- Two of these hold a motor's end shields against its tube. They pass lengthwise between the magnets, beside the spinning rotor.
- Datum: the head's seat in the rear shield, x = 0.
- Rear shield: a 4.3 mm hole, 6.5 mm long, at the bottom of a recess 9 mm across and 4.5 mm deep. An encoder covers part of the recess, so nothing may stand out.
- Front shield: M4 thread from x = 136.5 to 144.5, where the motor's mounting face lies. The bolt must stay behind that face.
- Rotor: radius 17.5 mm, its axis 20 mm from the bolt's. Contact would wreck the winding.
- Load: about 1.2 kN of steady pull, from 1 N m of tightening; driven from the rear.
- Quantity: 40,000 a year.

The rotor decides the shank. At 3.55 mm it clears the rotor by 20 − 17.5 − 1.775 = 0.725 mm, where a full 4 mm shank would leave 0.5 mm. It is also the diameter from which an M4 thread is rolled, so the thin shank needs no extra work.

A thin shank would wander in the 4.3 mm hole. A neck under the head, 4.2 mm across and 4 mm long, centres it, and a 1 mm cone leads from shank to neck.

The bolt is 143 mm long and ends 1.5 mm behind the mounting face, with about 5.5 mm of full thread engaged. The pull gives 1200 / 8.8 = 136 MPa in the thread, the weakest section, which is modest for C10C. The head is 7 mm across and 2.8 mm high, so it stays 1.7 mm inside its recess; a cross recess drives it.

Cold heading and thread rolling waste almost no steel on such a long, thin part. Zinc plating, 5 µm thick, keeps off rust.

The part in build123d (millimetres):

```python
"""Tie bolt. The head's seat is at z = 0 and the shank runs toward -z, so the brief's x is -z here."""

from build123d import *

LEAD_IN = 0.5
FACE_THREAD = 4
TIE_L, TIE_SHANK, TIE_THREAD_L, TIE_HEAD_D, TIE_HEAD_H, TIE_HEAD_R = 143, 3.55, 12, 7, 2.8, 1.5
TIE_NECK_D, TIE_NECK_L = 4.2, 4  # centres the bolt in its hole, which keeps the shank off the rotor
TIE_CROSS = (3.8, 0.9, 1.7)  # span, arm and depth of the recess


def profile(*points, plane=Plane.XZ):
    """A closed outline through (r, z) points; a third number rounds that corner."""
    with BuildSketch(plane) as sketch:
        with BuildLine():
            Polyline(*[p[:2] for p in points], close=True)
        make_face()
        for p in points:
            if len(p) == 3:
                fillet(sketch.vertices().sort_by_distance((*p[:2], 0))[0], p[2])
    return sketch.sketch


def cross(span, arm, z):
    """The outline of a cross recess."""
    with BuildSketch(Plane.XY.offset(z)) as sketch:
        Rectangle(span, arm)
        Rectangle(arm, span)
    return sketch.sketch


shank, neck, thread, start = TIE_SHANK / 2, TIE_NECK_D / 2, FACE_THREAD / 2, TIE_THREAD_L - TIE_L
with BuildPart() as bolt:
    revolve(profile(
        (0, TIE_HEAD_H), (TIE_HEAD_D / 2, TIE_HEAD_H, TIE_HEAD_R), (TIE_HEAD_D / 2, 0, 0.3), (neck, 0, 0.2), (neck, -TIE_NECK_L), (shank, -TIE_NECK_L - 1),
        (shank, start), (thread, start), (thread, LEAD_IN - TIE_L), (thread - LEAD_IN, -TIE_L), (0, -TIE_L),
    ), Axis.Z)
    extrude(cross(*TIE_CROSS[:2], TIE_HEAD_H), -TIE_CROSS[2], mode=Mode.SUBTRACT)

result = bolt.part
```
